Close the open end of a motor housing, and hold the cable grommet while doing so.

The housing's end is 76 mm wide and 49 mm high with 2.5 mm corner radii. From its centre, M4 threads lie at ±33, ±19.5; pan-head screws are used. Two cables come out through a moulded grommet centred at 29, 0. The cables already have their plugs on, so the grommet can't be threaded through a closed hole. It slides in from the edge. Its neck is 12.3 mm wide and 23.9 high with 3.5 mm corners, and the groove round the neck is 3.15 mm wide.

A pull on a cable, up to 200 N, must end at this part. It is handled and seen in a dry workshop. Yearly quantity: 1,200.

The grommet settles most of it. Its groove takes a 3 mm plate with 0.15 mm of play, and its neck needs a slot open to the side. The slot is 24 mm high with 3.5 mm inner corners. It starts 22.8 mm from the centre and runs out through the edge, so the grommet slides in with the cables already in place.

Above and below the slot 12.5 mm of plate remains, and each of these arms has an M4 screw near its end. A pull on the cables therefore goes through the arms into the housing.

The lid is milled from 6061-T6 flat bar in two set-ups and anodised. Its outline matches the housing, and the outer edge has a 1 mm chamfer for the hands. The screw holes are 4.5 mm.

The model, in build123d:

```python
"""Motor lid. Its centre is at x = 62.5, y = 0; the outer face lies at z = 0 and the housing's end at z = 3."""

from build123d import *

CLEARANCE = {2.5: 2.7, 3: 3.4, 4: 4.5, 5: 5.5, 8: 9}
CASE_Y = (-24.5, 100.5)
CASE_H = 49
CASE_R = 2.5
LID_T = 3
LID_CHAMFER = 1
HOUSING_Y = (24.5, CASE_Y[1])
PORT_INSET = 5
PORTS = [(y, s * (CASE_H / 2 - PORT_INSET)) for y in (HOUSING_Y[0] + PORT_INSET, HOUSING_Y[1] - PORT_INSET) for s in (-1, 1)]
CABLE_Y = 91.5
GROMMET_W = 18
GROMMET_NECK_W = 12.4
GROMMET_NECK_H = 24


def case_outline(span):
    with BuildSketch() as outline:
        with Locations((sum(span) / 2, 0)):
            RectangleRounded(span[1] - span[0], CASE_H, CASE_R)
    return outline.sketch


def lid_slot():
    with BuildSketch() as slot:
        with Locations((CABLE_Y - GROMMET_NECK_W / 2, 0)):
            RectangleRounded(GROMMET_W + 2, GROMMET_NECK_H, 3.5, align=(Align.MIN, Align.CENTER))
    return slot.sketch


with BuildPart() as lid:
    extrude(case_outline(HOUSING_Y), LID_T)
    chamfer(lid.edges().group_by(Axis.Z)[0], LID_CHAMFER)
    extrude(lid_slot(), LID_T, mode=Mode.SUBTRACT)
    with Locations(PORTS):
        Hole(CLEARANCE[4] / 2)

result = lid.part
```
